The front arm of a stirrup carries an exoskeleton's leg load from beside the ankle to a pivot under the shoe's toe. Datum: the pivot's axis; x outward, z up.

- Pivot: a 12 mm pin, fast in this piece, that runs in the foot 2 mm behind it.
- Upper joint: a cross bar with an upright groove, 50 mm wide, 3 mm deep and 48 mm high, centred at x = 110, z = 97. A 14 mm shouldered cap goes through the joint there, and an M8 screw draws it tight.
- The leg may lean 5° inward and 15° outward over the foot. This piece has to stop it there against the sole, whose flat top is at z = −15 and begins at x = −65.
- The tread's underside is at z = 30, over x = −39 to 39.
- Load: 1.3 kN at the pivot, up or down.
- A left and a right one are needed each year.

Space under the shoe decides the shape: between sole and tread there are 45 mm, and the arm has to tilt in them. I use a flat plate, 10 mm thick, standing on edge so that it is stiff against the vertical load.

Its lower edge has two slopes, 5° toward the inner end and 15° toward the outer. Each lies flat on the sole at the end of the lean, so the stop needs no extra part. The upper edge is 18 mm above the pivot and falls to 9 mm at the inner end.

A 42 mm radius leads into the upright, which fills the groove's 50 mm. The weakest section is in this bend, about 63 mm from the pivot, where 20.3 mm of height is left, measured square to the arm. There 1.3 kN gives 82 Nm and about 119 MPa, which the bend raises to about 137 MPa at its inner edge, so I choose 7075-T6.

The outline and both bores are milled in one set-up; the plate is then turned over to chamfer the bores' far ends. Both faces are alike, so the same part serves left and right.

The model, in CadQuery:

```python
"""Toe plate. z is measured from the floor, so the pivot's axis is at z = 33; y = 0 is the middle of the thickness."""

import math
import cadquery as cq

LEG_X = 280
ANKLE_Z = 130
ROLL_RANGE = (-5, 15)  # the leg's lean over the foot, in degrees: minus is inward, plus outward
PLAY = 0.04  # off the upright's width, so that it enters the groove
LEAD = 0.5  # lead-in chamfers
FOOT_X = 170
POST_X = LEG_X - FOOT_X
SOLE_TOP = 18
TRAY_SPAN = (-58, 135)
TRAY_Z = (21, 50)
ROLL_Z = 33
ROLL_PIN = 12
POST_WIDE = 50
POST_THICK = 10
POST_OVER = 30
POST_BLEND = 42
TOE_BAR_TOP, TOE_BAR_END = 51, 42  # under the shoe, and at the inner end
ROLL_CAP_SHANK = 14


def bored(body, x, z, d):
    """A bore from each face to the middle of the thickness, with a lead-in at the mouth."""
    r, depth = d / 2, POST_THICK / 2
    cutter = (
        cq.Workplane("XY", origin=(x, 0, z))
        .polyline([(0, 0), (r, 0), (r, depth - LEAD), (r + LEAD, depth), (0, depth)])
        .close()
        .revolve(360, (0, 0, 0), (0, 1, 0))
    )
    return body.cut(cutter, clean=False).cut(cutter.mirror("XZ"), clean=False)


def rocker_edge(x, lean):
    """The point at x of a post's lower edge, which lies flat on the sole when the leg leans so far."""
    angle = math.radians(lean)
    return x, ROLL_Z + x * math.tan(angle) - (ROLL_Z - SOLE_TOP) / math.cos(angle)


def post_blank():
    """An arm of the stirrup; either face goes to the front. The two slopes of its lower edge are the roll's stops"""
    near, far, inner = POST_X - (POST_WIDE - PLAY) / 2, POST_X + (POST_WIDE - PLAY) / 2, TRAY_SPAN[0]
    inward, outward = ROLL_RANGE
    lower = [rocker_edge(inner, inward), rocker_edge(inner / 2, inward), (0, TRAY_Z[0]), rocker_edge(near / 4, outward), rocker_edge(far, outward)]
    upper = [(far, ANKLE_Z + POST_OVER), (near, ANKLE_Z + POST_OVER), (near, TOE_BAR_TOP), (0, TOE_BAR_TOP), (inner, TOE_BAR_END)]

    def at_blend(edge):
        c = edge.Center()
        return abs(c.x - near) < 0.1 and abs(c.z - TOE_BAR_TOP) < 0.1

    def at_end(edge):
        c = edge.Center()
        return c.z > ANKLE_Z or (c.x < inner + 0.1 and c.z > ROLL_Z)

    post = (
        cq.Workplane("XZ")
        .polyline(lower + upper)
        .close()
        .extrude(POST_THICK / 2, both=True)
    )
    post = post.edges("|Y").filter(at_blend).fillet(POST_BLEND)
    post = post.edges("|Y").filter(at_end).fillet(6)
    return bored(post, 0, ROLL_Z, ROLL_PIN)


result = bored(post_blank(), POST_X, ANKLE_Z, ROLL_CAP_SHANK)
```
